In each foam nacelle of a twin-motor drone, two of these tie the motor's firewall to the wing's main spar, 14 to 17 mm either side of the motor's axis. Take the spar's centre as datum, u aft and w up, in mm. The spar is 14 across. The firewall, 3 thick, fills u −84 to −81 and has a notch 12.2 high in each side at w −16. Ahead of it the motor's mount is a ring, 39 across inside, from u −88 to its floor at −95. A controller shelf, 3 thick with its underside at w −14, has a 16 mm tab at u −31. A cover's cleat lies below, its top at w −32 from u −76 to −64. The skin above is at w 3 over the firewall, 13 at u −56 and 19 at u −10. A knock of 30 N at a blade's tip, 140 from the axis, is the worst load. 2,400 a year.

Glue in foam alone shouldn't hold a motor, so the bearer grips both neighbours by shape. A 14.1 mm hole threads onto the spar, with about 4 mm of wood at its thinnest. At the front a T-head, 18 mm high on a 12 mm neck, hooks round the firewall. It tapers to 12 mm so that it enters the mount's ring, and stops 1.9 mm short of the floor.

The knock makes 4.2 N·m, half for each bearer. Across the hook's 16 mm arm that is 131 N, 7.5 mm off the neck's middle. Pull and bending in 12 × 3 mm add up to about 17 MPa, which 3 mm plywood carries.

The foot stands on the cleat, a 3 mm notch takes the shelf's tab, and a 34 × 7 mm slot lightens the web. It is a flat laser-cut plate, so the same piece serves on either side.

The model, in build123d:

```python
"""Motor bearer. Hooks round the firewall, and is threaded on the main spar."""

from build123d import *

PLY = 3
PLAY = 0.2  # in slots of plywood
MAIN_SPAR = (14, 12, 750)
MOTOR_Y, MOTOR_W = 350, -16
NACELLE = [(-88, 22, -38, 6, 2, 2), (-82, 24, -39, 10, 2, 2.3), (-68, 26, -39, 16, 2.1, 2.9), (-45, 28, -37, 21, 2.2, 3), (-10, 29, -34, 24, 2.2, 3),
           (25, 28, -31, 23, 2.2, 2.9), (60, 25, -25, 19, 2.2, 2.5), (95, 19, -16, 11, 2.1, 2.2), (121, 9, -6, 1, 2, 2)]
NACELLE_U = NACELLE[0][0]
LIP = 4
BEARER_TOP, BEARER_END, BEARER_KNEE = [(-81, -5), (-56, 3), (-10, 11)], 11, -54  # two tie each firewall to the main spar: u, w of the upper edge; u of the end and of the step below
BEARER_HEAD, BEARER_NECK = (9, 18), 12  # T-head ahead of the firewall, tapered into the mount: length, height
SHELF_W = -14
SHELF_TAB = (-31, 16)
LID_AT = (-76, -35.5)
LID_RISE = 4.5
LID_SCREWS, CLEAT = (6, 104), (12, 34)
LID_SEAT = Pos(LID_AT[0], MOTOR_Y, LID_AT[1]) * Rot(0, -LID_RISE, 0)


def outline(plane, points):
    """A flat face with these corners, looking along the plane's normal."""
    area = sum(a[0] * b[1] - a[1] * b[0] for a, b in zip(points, [*points[1:], points[0]]))
    return plane * Face(Wire.make_polygon([tuple(p) for p in (points if area > 0 else points[::-1])]))


def at(frame, x=0, y=0, z=0):
    return (frame * Pos(x, y, z)).position


def side_view(frame, points):
    """Points (x, z) of a tilted frame, seen from the side."""
    return [((p := at(frame, x, 0, z)).X, p.Z) for x, z in points]


front, back = NACELLE_U + LIP - PLAY / 2, NACELLE_U + LIP + PLY
head, neck, nose = BEARER_HEAD[1] / 2, BEARER_NECK / 2, front - BEARER_HEAD[0]
foot = side_view(LID_SEAT, [(LID_SCREWS[0] + way * CLEAT[0] / 2, PLY) for way in (1, -1)])  # stands on the cover's cleat
hook = [(u, MOTOR_W + w) for u, w in ((back, -head - 3), (back, -neck), (front, -neck), (front, -head), (NACELLE_U + 1, -head), (nose, -neck), (nose, neck), (NACELLE_U + 1, head), (front, head), (front, neck), (back, neck))]
with BuildPart() as bearer:
    with BuildSketch() as side:
        add(outline(Plane.XY, [*hook, *BEARER_TOP, (BEARER_END, BEARER_TOP[-1][1]), (BEARER_END, SHELF_W), (BEARER_KNEE, SHELF_W), *foot]))
        fillet(side.vertices().group_by(Axis.X)[-1], 6)
        Circle(MAIN_SPAR[0] / 2 + 0.05, mode=Mode.SUBTRACT)
        with Locations((SHELF_TAB[0], SHELF_W)):
            Rectangle(SHELF_TAB[1] + PLAY, 2 * PLY, mode=Mode.SUBTRACT)
        with Locations((SHELF_TAB[0], -2)):  # to lighten it
            SlotOverall(34, 7, rotation=5, mode=Mode.SUBTRACT)
    extrude(amount=PLY)

result = bearer.part
```
